The head of a bench drill carries motor, belt drive and quill on a round column. Datum: spindle axis x = y = 0, underside z = 0 (mm).

- Column Ø19.94, x 150; clamped by hand at any height; 335 N upward at the spindle.
- Quill Ø27.97, z −15 to 73, slides 30 down; guide screw from the front, z 33.
- Two bearings Ø30 × 7 stacked from z 77, retained above.
- Feed shaft Ø11.96 along y, x 50, z 29; sector 8 thick, radius 38.
- Cross pins: Ø4 at x 30, z 73; Ø6 at x 38, z 6, taking 500 N.
- Depth rod M5, x 22, y 33, needs a landing: from above for its stop nut, from below, at z 4.5, for the Ø10 buffer that ends the quill's return.
- Motor plate (M4, z 84) and lower cover (M3, z 0): x 68 and 139.5, y ±26. Motor Ø52 × 83 hangs at x 100.
- Belt cover 200 × 72 on top, M5 stud x 51.
- Switch box, −y side: M2.5, x 139.5, z 8 and 57; the motor's wires pass through a grommet in a Ø7 hole, x 131, z 27.
- Earthed. 8,000 yearly.

So many seats in one hollow body, 8,000 times a year, call for a die casting: aluminium A380 with walls of about 2.5 mm. One core comes from below for motor and feed, one from above for the belt. They meet at z = 57, and every inner wall drafts away from there.

The casting is powder coated first and machined afterwards, so bores and earth contacts are bare metal. Quill and column bores are cored 0.6 mm small at their mouths and, through the draft, up to 3.2 mm small at z = 57. They are therefore bored out before the finishing cut, all in one clamping, which keeps them parallel. The quill is guided up to z = 77, where the bearing seat begins. The column is held over the full 92 mm.

Behind the column a 2 mm slit and an M6 screw make the clamp; a spine stiffens its jaws. Four pillars serve twice, tapped M4 on top for the motor plate and M3 below for the cover. The M4 faces are milled bare, as is an earth boss on the side. A 24 × 8 mm lug takes the depth stop, and bosses lengthen the seats of feed shaft and stop pin.

The part in FreeCAD (millimetres):

```python
"""Head."""

import FreeCAD as App
import Part
from FreeCAD import Vector
from math import cos, hypot, radians, sin, tan

COLUMN_X = 150
COLUMN_D = 20
HEAD_H = 92
FRONT_X = -28
REAR_X = 172
BAND_Z, BAND_Y, BAND_R, FLARE_Z = 81, 36, 12, 51
BODY_Y, BODY_H, BODY_X, NOSE_X, NOSE_Y, NECK_X = 37.5, 80, 42, -19, 19, 25
SNOUT_X, SNOUT_Y, SPINE_X, SPINE_Y, SPINE_H = -7, 15.5, 180, 4, 87
WALL, CORE_Z, CORE_DRAFT, SIDE_DRAFT = 2.5, 57, 1.3, 1  # the two cores meet at CORE_Z
EJECTOR_MARKS = ((53, 10), (111, 10), (111, 68.5))
POST_XS, POST_Y, DECK_Z = (68, 139.5), 26, 84  # posts for motor plate and lower cover
CLAMP_X, CLAMP_Y, SLIT_W = 167.5, 38, 2
STUD_X, GUIDE_Z, ANCHOR, STOP = 51, 33, (30, 73), (38, 6)
STOP_BOSS_Y, STOP_SEAT_Y = 41, 37.5
STOP_D, STOP_SHOULDER_Y, PIN_D = 6, 35, 4
ROD_X = 22
ROD_Y = 33
LUG_L = 24
LUG_H = 8
LUG_TOP = 12.3
WIRE_HOLE, EARTH, EARTH_BOSS = (131, 27), (147, 28), 4
FACING_D, FACING_STOCK = 10, 0.4  # the earth boss and the motor's posts are faced bare after coating
FEED_X = 50
FEED_Z = 29
FEED_D = 12
FEED_BOSS_Y = 43.5
SECTOR_T = 8
QUILL_D = 28
B6903 = (17, 30, 7, 21.2)
HEAD_SEAT_D = B6903[1] - 0.01
MOTOR_X = 100
SEAT_Z = 77
SEAT_TOP = 94.3
RING_D, RING_T, RING_Z = 31.4, 1.2, SEAT_Z + 2 * B6903[2]  # DIN 472 ring over the two bearings
BOX_Z = 32.5
BOX_SCREW_Y = 24.5


def slope(angle):
    return tan(radians(angle))


def stood(body, at, way, x_dir=None):
    """Stands a body made on the origin on a point, along a direction; its own x, and any seam, lies on x_dir."""
    way = Vector(*way)
    if x_dir:
        x = Vector(*x_dir)
        rotation = App.Rotation(x, way.cross(x), way, "ZXY")
    else:
        rotation = App.Rotation(Vector(0, 0, 1), way)
    body.Placement = App.Placement(Vector(*at), rotation)
    return body


def turned(outline, at, way, x_dir=None):
    """A solid of revolution from (diameter, height) corners, from a point along a direction; its seam lies on x_dir."""
    points = [(0, outline[0][1]), *[(d / 2, z) for d, z in outline if d], (0, outline[-1][1])]
    wire = Part.makePolygon([Vector(r, 0, z) for r, z in points + points[:1]])
    return stood(Part.Face(wire).revolve(Vector(0, 0, 0), Vector(0, 0, 1), 360), at, way, x_dir)


def peg(at, way, d, length, draft=0, x_dir=None):
    """A round boss, pin or hole from a point along a direction; draft narrows it."""
    if draft:
        body = Part.makeCone(d / 2, d / 2 - length * slope(draft), length)
    else:
        body = Part.makeCylinder(d / 2, length)
    return stood(body, at, way, x_dir)


def drilled(at, way, d, depth):
    """A blind hole that ends in the drill's point."""
    return turned([(d, 0), (d, depth), (0, depth + d / 2 / slope(59))], at, way)


def tapped(at, way, d, pitch, thread, depth):
    """A blind tapped hole."""
    core = d - pitch
    return turned([(d, 0), (d, thread), (core, thread), (core, depth), (0, depth + core / 2 / slope(59))], at, way)


def both_sides(half):
    """The (x, y, radius) corners of a closed outline, counter-clockwise, from its half on +y."""
    return [*half, *[(x, -y, r) for x, y, r in reversed(half) if y]][::-1]


def plan_wire(corners, z=0, inset=0):
    """A closed wire through counter-clockwise (x, y, radius) corners; inset moves every side inward."""
    points = [Vector(x, y, z) for x, y, r in corners]
    ways = [(b - a).normalize() for a, b in zip(points, points[1:] + points[:1])]
    bends = []
    for i, (x, y, r) in enumerate(corners):
        before, after = ways[i - 1], ways[i]
        along = 1 + before.dot(after)
        turn = before.cross(after).z / along  # tangent of half the angle
        corner = points[i] + Vector(-before.y - after.y, before.x + after.x, 0) * (inset / along)
        if r:
            radius = r - inset if turn > 0 else r + inset
            reach = radius * abs(turn)
            middle = corner + (after - before).normalize() * (radius * (hypot(1, turn) - 1))
            bends.append([corner - before * reach, middle, corner + after * reach])
        else:
            bends.append([corner])
    edges = []
    for bend, following in zip(bends, bends[1:] + bends[:1]):
        edges.append(Part.LineSegment(bend[-1], following[0]).toShape())
        if len(following) > 1:
            edges.append(Part.Arc(*following).toShape())
    return Part.Wire(edges)


def drafted(corners, height, draft, z=0):
    """A block on a plan at z; draft narrows it."""
    end = plan_wire(corners, z + height, abs(height) * slope(draft))
    return Part.makeLoft([plan_wire(corners, z), end], True, True)


def rib(at, length, width, height, draft, r=0):
    """A drafted block on its root at `at`; a negative height hangs it."""
    x, y = length / 2, width / 2
    return drafted([(-x, -y, r), (x, -y, r), (x, y, r), (-x, y, r)], height, draft).translated(Vector(*at))


def band_plan(x0, x1, half, r, z):
    """A rounded plan whose ends lean away from y = 0, where the die parts."""
    lean = half * slope(SIDE_DRAFT)
    return plan_wire(both_sides([(x0, 0, 0), (x0 + lean, half, r), (x1 - lean, half, r), (x1, 0, 0)]), z)


def head_outside():
    lean = slope(SIDE_DRAFT)
    plan = both_sides([(NECK_X, 0, 0), (NECK_X + 0.3, NOSE_Y, 0), (BODY_X, BODY_Y, 3), (REAR_X - BODY_Y * lean, BODY_Y, 10), (REAR_X, 0, 0)])
    head = Part.Face(plan_wire(plan)).extrude(Vector(0, 0, BODY_H))
    head = head.makeChamfer(2.4, [e for e in head.Edges if e.CenterOfMass.z > BODY_H - 0.1])
    plan = both_sides([(NOSE_X, 0, 0), (NOSE_X + SNOUT_Y * lean, SNOUT_Y, 3), (SNOUT_X, SNOUT_Y, 0), (SNOUT_X + 0.3, NOSE_Y, 0), (BODY_X, NOSE_Y, 0)])
    head = head.fuse(Part.Face(plan_wire(plan)).extrude(Vector(0, 0, FLARE_Z + 14))).removeSplitter()
    head = head.makeChamfer(1.2, [
        e for e in head.Edges
        if NOSE_X - 1 < e.CenterOfMass.x < SNOUT_X - 1 and e.CenterOfMass.z < 1
    ])
    band = band_plan(FRONT_X, REAR_X, BAND_Y, BAND_R, BAND_Z)
    flare = Part.makeLoft([
        band_plan(NOSE_X + 0.3, REAR_X - 12, SNOUT_Y - 0.3, 3, FLARE_Z),
        band_plan(NOSE_X - 1.7, REAR_X - 7, 22.5, 8, 66),
        band,
    ], True, False, False, 8)
    head = head.fuse(flare).fuse(Part.Face(band).extrude(Vector(0, 0, HEAD_H - BAND_Z))).removeSplitter()
    head = head.makeChamfer(0.8, [e for e in head.Edges if e.CenterOfMass.z > HEAD_H - 0.1])

    x, z = (SPINE_X - REAR_X + 2) / 2, SPINE_H / 2
    for side in (-1, 1):
        spine = drafted([(-x, -z, 0), (x, -z, 4), (x, z, 4), (-x, z, 0)], SPINE_Y, 3)  # stiffens the clamp's jaws
        head = head.fuse(stood(spine, (SPINE_X - x, 0, z), (0, side, 0), (1, 0, 0)))
    for side in (-1, 1):
        head = head.fuse(peg((FEED_X, side * (BODY_Y - 1), FEED_Z), (0, side, 0), FEED_D + 6, FEED_BOSS_Y - BODY_Y + 1, 2))
        head = head.fuse(peg((STOP[0], side * 28, STOP[1]), (0, side, 0), 11.8, STOP_BOSS_Y - 28, 1.5))
    head = head.fuse(peg((CLAMP_X, 0, CORE_Z), (0, 1, 0), 14, CLAMP_Y, 1))
    head = head.fuse(peg((CLAMP_X, 0, CORE_Z), (0, -1, 0), 11.5, 19, 1.5))
    head = head.fuse(peg((EARTH[0], 1 - BODY_Y, EARTH[1]), (0, -1, 0), 8.8, EARTH_BOSS + 1 + FACING_STOCK, 3))
    # the depth stop's lug, tied to neck and boss
    lug = (STOP[0] - LUG_L / 2, NOSE_Y - 1, LUG_TOP - LUG_H / 2), (0, 1, 0), (1, 0, 0)
    head = head.fuse(stood(rib((0, 0, 0), LUG_L, LUG_H, ROD_Y - NOSE_Y + 7, 1, 1), *lug))
    head = head.fuse(stood(rib((0, 0, 0), LUG_L + 6, LUG_H + 6, 3.4, 45, 4), *lug))
    head = head.removeSplitter()
    head = head.cut([peg((x, -BODY_Y, z), (0, 1, 0), 8, 0.4) for x, z in EJECTOR_MARKS])
    nut_depth = STOP_BOSS_Y - STOP_SEAT_Y
    nut_r = (3.65 + nut_depth * slope(2)) / cos(radians(30))
    nut = drafted([(nut_r * cos(radians(a)), nut_r * sin(radians(a)), 0) for a in range(0, 360, 60)], nut_depth, 2)
    head = head.cut(stood(nut, (STOP[0], -STOP_BOSS_Y, STOP[1]), (0, 1, 0), (1, 0, 0)))  # holds the stop bar's nut
    return head.cut([peg((ANCHOR[0], side * BAND_Y, ANCHOR[1]), (0, -side, 0), 6, 11, 3) for side in (-1, 1)])


def head_ribs(end):
    # Column sleeve, posts and webs, from where the cores meet to the height `end`
    high, way = end - CORE_Z, (0, 0, end - CORE_Z)
    post, deck = (min(end, DECK_Z + more) - CORE_Z for more in (FACING_STOCK, -1))
    ribs = [
        peg((COLUMN_X, 0, CORE_Z), way, COLUMN_D + 7, abs(high), CORE_DRAFT, (1, 0, 0)),
        rib((REAR_X - 6, 0, CORE_Z), 14, 2 * SPINE_Y, high, CORE_DRAFT),
    ]
    for side in (-1, 1):
        for x in POST_XS:
            ribs += [
                peg((x, side * POST_Y, CORE_Z), way, 8.8, abs(post), CORE_DRAFT, (0, side, 0)),
                rib((x, side * (POST_Y + 6), CORE_Z), 7 if x > MOTOR_X and side < 0 else 4.6, 12, deck, CORE_DRAFT),
            ]
        web = rib((0, 0, CORE_Z), 4.6, 16, deck, CORE_DRAFT).rotated(Vector(0, 0, 0), Vector(0, 0, 1), side * 22)
        ribs.append(web.translated(Vector(POST_XS[1] + 3.5, side * 17.5, 0)))
    return ribs


def clamp_pin():  # cores the clamp screw's hole from the far side
    return turned([(9, 0), (7.3, 25), (5.7, 25), (4, 52)], (CLAMP_X, CLAMP_Y, CORE_Z), (0, -1, 0), (1, 0, 0))


def clamp_boss():
    return [
        peg((CLAMP_X, 0, CORE_Z), (0, 1, 0), 13, BODY_Y, 0, (1, 0, 0)),
        turned([(11, 0), (11, 18), (0, 19.5)], (CLAMP_X, 0, CORE_Z), (0, -1, 0), (1, 0, 0)),
    ]


def bearing_boss():
    return peg((0, 0, CORE_Z), (0, 0, 1), B6903[1] + 7.5, SEAT_TOP - CORE_Z, 1.4, (1, 0, 0))


def head_lower_core():
    # The room for motor and feed, open downward
    nose, side, rear = NOSE_Y - WALL, BODY_Y - WALL, REAR_X - WALL - 0.5
    plan = both_sides([(12, nose, 0), (NECK_X + 1.4, nose, 4), (BODY_X + 1.2, side, 4), (rear, side, 7.5)])
    core = drafted(plan, CORE_Z, CORE_DRAFT)
    for boss in (*head_ribs(0), peg((0, 0, CORE_Z), (0, 0, -1), QUILL_D + 7, CORE_Z, CORE_DRAFT, (-1, 0, 0))):
        core = core.cut(boss)
    return core.fuse(rib((15, 0, 0), 14, SECTOR_T + 4.5, CORE_Z, CORE_DRAFT))


def head_upper_core():
    # The belt tray, open upward
    depth = HEAD_H - CORE_Z
    flare = Part.makeLoft([
        band_plan(NOSE_X + 4, REAR_X, SNOUT_Y - 0.7, 2, CORE_Z),
        band_plan(NOSE_X - 0.5, REAR_X, 21, 6, 69.5),
        band_plan(FRONT_X + 2.5, REAR_X, BAND_Y - 2.8, 9, BAND_Z + 1.5),
    ], True, False, False, 8)
    flare = flare.fuse(Part.makeBox(250, 100, depth, Vector(COLUMN_X / 2 - 125, -50, BAND_Z + 1.5)))
    plan = both_sides([(NECK_X, 14, 0), (BODY_X + 11, BODY_Y + 7, 0), (REAR_X + 1, BODY_Y + 7, 0)])
    flare = flare.fuse(drafted(plan, depth, -1.6, CORE_Z))

    core = rib(((FRONT_X + REAR_X) / 2, 0, HEAD_H), REAR_X - FRONT_X - 6.5, 2 * BAND_Y - 6, -depth, 1.6, BAND_R - 3)
    core = core.common(flare)
    core = core.fuse(peg((0, 0, HEAD_H - 1), (0, 0, 1), 44, 5))  # clears the bearing boss above the rim
    for boss in (*head_ribs(HEAD_H), bearing_boss()):
        core = core.cut(boss)
    core = core.cut(rib((STUD_X, 0, CORE_Z), 3.6, 2 * BODY_Y, DECK_Z - CORE_Z - 4, 1.6))
    core = core.cut(peg((STUD_X, 0, CORE_Z), (0, 0, 1), 10.5, DECK_Z - CORE_Z, 1.6))
    return core.cut([rib((ANCHOR[0], y, CORE_Z), 9.5, 10, ANCHOR[1] - CORE_Z + 5, 1.6) for y in (-25, 25)])


def head_casting():
    collar = peg((0, 0, BAND_Z), (0, 0, 1), 40, SEAT_TOP - BAND_Z)
    core = head_lower_core().fuse(head_upper_core())
    for boss in clamp_boss():
        core = core.cut(boss)
    return head_outside().fuse(collar).cut(core).cut(clamp_pin())


HEAD_PLAIN_HOLES = [((STOP[0], -STOP_SEAT_Y, STOP[1]), (0, 1, 0), 4.2, 12),
                    ((STOP[0], STOP_BOSS_Y, STOP[1]), (0, -1, 0), STOP_D + 0.1, STOP_BOSS_Y + STOP_SHOULDER_Y),
                    *[((ANCHOR[0], 26 * side, ANCHOR[1]), (0, -side, 0), PIN_D, 8) for side in (-1, 1)],
                    ((ROD_X, ROD_Y, LUG_TOP - LUG_H), (0, 0, 1), 6, LUG_H + 2),
                    ((WIRE_HOLE[0], -BODY_Y, WIRE_HOLE[1]), (0, 1, 0), 7, 4.5)]
HEAD_TAPPED_HOLES = [*[((x, y, DECK_Z), (0, 0, -1), 4, 12, 0.7, 9.5) for x in POST_XS for y in (-POST_Y, POST_Y)],
                     *[((x, y, 0), (0, 0, 1), 3, 10.5, 0.5, 8.5) for x in POST_XS for y in (-POST_Y, POST_Y)],
                     *[((POST_XS[1], -BODY_Y, BOX_Z + y), (0, 1, 0), 2.5, 8, 0.45, 7) for y in (-BOX_SCREW_Y, BOX_SCREW_Y)],
                     ((STUD_X, 0, DECK_Z), (0, 0, -1), 5, 14, 0.8, 11.5),
                     ((EARTH[0], -BODY_Y - EARTH_BOSS, EARTH[1]), (0, 1, 0), 4, 10.5, 0.7, 9),
                     ((NOSE_X, 0, GUIDE_Z), (1, 0, 0), 4, 9.5, 0.5, 7.5),
                     ((CLAMP_X, -SLIT_W / 2, CORE_Z), (0, -1, 0), 6, 15, 1, 13)]

head = (
    head_casting()
    .cut(peg((0, 0, SEAT_TOP), (0, 0, -1), HEAD_SEAT_D, SEAT_TOP - SEAT_Z))
    .cut(peg((0, 0, SEAT_TOP), (0, 0, -1), QUILL_D, SEAT_TOP + 1))
    .cut([peg((x, y, DECK_Z), (0, 0, 1), FACING_D, 1) for x in POST_XS for y in (-POST_Y, POST_Y)])
    .cut(peg((EARTH[0], -BODY_Y - EARTH_BOSS, EARTH[1]), (0, -1, 0), FACING_D, 1))
    .cut(peg((COLUMN_X, 0, HEAD_H), (0, 0, -1), COLUMN_D, HEAD_H + 1, 0, (1, 0, 0)))
    .cut(Part.makeBox(40, SLIT_W, HEAD_H + 2, Vector(COLUMN_X, -SLIT_W / 2, -1)))
    .cut(peg((FEED_X, -50, FEED_Z), (0, 1, 0), FEED_D, 100))
    .cut(peg((0, 0, RING_Z), (0, 0, 1), RING_D, RING_T + 0.1))
    .cut(peg((CLAMP_X, 0, CORE_Z), (0, 1, 0), 6.6, 50))
)
for hole in HEAD_PLAIN_HOLES:
    head = head.cut(drilled(*hole))
for at, way, d, depth, pitch, thread in HEAD_TAPPED_HOLES:
    head = head.cut(tapped(at, way, d, pitch, thread, depth))

result = head.removeSplitter()
Part.show(result)
```
